This is the hand-held end of the air hose between a therapy glove and its table-top pump box; people with one good hand push it in and pull it out daily, and 30,000 are needed a year. The hose is silicone, 6 mm outside and 3.5 mm inside, and carries +90 to -60 kPa. Measured inward from the box's outer wall, the socket has a 5.8 mm mouth, an O-ring of 4.5 x 1.5 mm in a 7.4 mm gland from 2.6 to 4.5 mm, and then a 5.2 mm bore that ends at 10.1 mm in a 2.2 mm air passage.

A plain push fit suits one-handed use, since there is nothing to twist or latch. The 5 mm stem leaves 1.2 mm for the 1.5 mm O-ring, a squeeze of 20 %. At 90 kPa the air pushes on the stem with only 0.09 x 19.6 = 1.8 N, so I leave the holding to the ring's friction.

The stem is 12 mm long and bottoms at 10.1 mm, which keeps the grip about 2 mm off the wall. Its end is tapered to enter the ring without cutting it. Five ribs of 10.4 mm over a 15 mm grip give the fingers hold. Behind them a 4.6 mm barb, 9 mm long, stretches the hose.

Acetal gives a smooth, hard-wearing stem. The plug is injection moulded lying down, so ribs and barb need no slides. Two core pins meet inside the grip, and the bore widens from 2.1 mm there to 2.4 mm at both ends. The mould's parting line must not run along the stem, where it would leak under the O-ring and wear it. So the slide that draws the stem's core pin also forms the stem, in a polished one-piece sleeve that ends at the grip; acetal shrinks free of it, so the straight stem comes out without draft.

The model, in CadQuery:

```python
"""Hose plug. Y runs along its axis toward the box, from zero where barb and grip meet; with the stem bottomed, the box's outer wall lies at y = 16.9."""

import cadquery as cq

REAR_BARB_L = 9
BARB_D = 4.6
GRIP_L, RIB_D, RIBS, STEM_D, STEM_L = 15, 10.4, 5, 5, 12


def turned_y(profile):
    """A solid of revolution about Y, from corners (r, y)."""
    return cq.Workplane("XY").polyline(profile).close().revolve(360, (0, 0, 0), (0, 1, 0))


def barb(start, end, d=BARB_D):
    """A hose barb along Y, with a plain root."""
    return turned_y([(0, start), (d / 2, start), (d / 2, end - 4.5), (d / 2 - 0.25, end - 4.2), (d / 2 - 0.25, end - 3), (d / 2, end - 3), (d / 2 - 0.25, end), (0, end)])


pitch = GRIP_L / RIBS
ribs = [c for k in range(RIBS) for c in ((3.3, k * pitch), (RIB_D / 2, k * pitch + 0.1), (RIB_D / 2, k * pitch + 1.5), (3.3, k * pitch + 1.6))]
end = GRIP_L + STEM_L

result = (
    turned_y([(0, 0), *ribs, (3.3, GRIP_L), (STEM_D / 2, GRIP_L), (STEM_D / 2, end - 1), (STEM_D / 2 - 0.4, end), (0, end)])
    .edges(cq.selectors.RadiusNthSelector(-1))
    .fillet(0.5)
    .union(barb(0, REAR_BARB_L).rotate((0, 0, 0), (0, 0, 1), 180))
    .cut(turned_y([(0, -REAR_BARB_L), (1.22, -REAR_BARB_L), (1.05, 9), (1.22, end), (0, end)]))
)
```
